On an overhead crane the trolley runs between two girders, and its column sticks up above them. Sensor leads must cross from one girder to the other without fouling it. This part is the bridge they cross on.

- Datum: the girders' top faces, and the middle plane between them.
- Each girder's top flange is 150 mm wide, 12 mm thick and centred 435 mm from the middle. It has two M10 threads, 482 mm from the middle and 80 mm apart along the girder.
- Sensor leads lie on one flange, around 400 mm from the middle.
- The column is 240 mm wide and 150 mm high above the datum; a cable on it reaches 163 mm.
- Bought edge clips for the leads grip 6 mm plate.
- Load: the leads, and a 300 N push by hand. It need not brace the girders.
- Eight a year.

The edge clips set the thickness, so the strap is one strip of 6 mm S355, laser-cut with its four 11 mm holes and bent on a press brake. Six bends with a 14 mm inside radius make two flat feet, steep legs and a level crown.

The legs rise 432 mm from the middle, outside the leads on the flange. The crown's underside is 211 mm up, 48 mm above the highest cable. Sloping shoulders join legs and crown, so the leads turn through easy angles along the edge.

At 130 mm wide the feet hold two screws each, 80 mm apart. A 300 N push on the crown, taken as a plain beam between the screws, gives 72 N m over 780 mm³, or 93 MPa.

CAD program (OpenSCAD, mm):

```openscad
// Strap. x runs across from the middle plane, y up from the girders' top faces, z along the girders.

$fn = 96;

STRAP_W = 130;
STRAP_T = 6;
STRAP_R = 14;
STRAP_BOLT = [482, 40];
STRAP_LINE = [[-508, 3], [-432, 3], [-405, 160], [-345, 214], [345, 214], [405, 160], [432, 3], [508, 3]];
CLEAR_10 = 11;  // clearance hole for M10
SIDES = [1, -1];
eps = 0.01;

function heading(a, b) = atan2(b[1] - a[1], b[0] - a[0]);
function normal(angle) = [-sin(angle), cos(angle)];
function reversed(points) = [for (i = [len(points) - 1 : -1 : 0]) points[i]];

// The arc at bend p, between headings a and b, on the left (s = 1) or right (s = -1) face.
function bend(p, a, b, t, r, s) =
    let (
        turn = sign(b - a),
        middle = p + turn * (r + t / 2) * (normal(a) + normal(b)) / (1 + cos(b - a)),
        radius = r + t / 2 - s * turn * t / 2,
        steps = ceil(abs(b - a) * $fn / 360)
    )
    [for (k = [0 : steps]) middle - turn * radius * normal(a + (b - a) * k / steps)];

function face(line, t, r, s) =
    let (
        last = len(line) - 1,
        ways = [for (i = [0 : last - 1]) heading(line[i], line[i + 1])]
    )
    [
        line[0] + s * t / 2 * normal(ways[0]),
        for (i = [1 : last - 1]) each bend(line[i], ways[i - 1], ways[i], t, r, s),
        line[last] + s * t / 2 * normal(ways[last - 1])
    ];

// The section of sheet t thick that is bent along this centre line, r inside.
module folded(line, t, r) {
    polygon(concat(face(line, t, r, -1), reversed(face(line, t, r, 1))));
}

difference() {
    linear_extrude(height = STRAP_W, center = true)
        folded(STRAP_LINE, STRAP_T, STRAP_R);
    for (i = SIDES, k = SIDES)
        translate([i * STRAP_BOLT[0], -eps, k * STRAP_BOLT[1]])
            rotate([-90, 0, 0])
                cylinder(d = CLEAR_10, h = STRAP_T + 2 * eps);
}
```
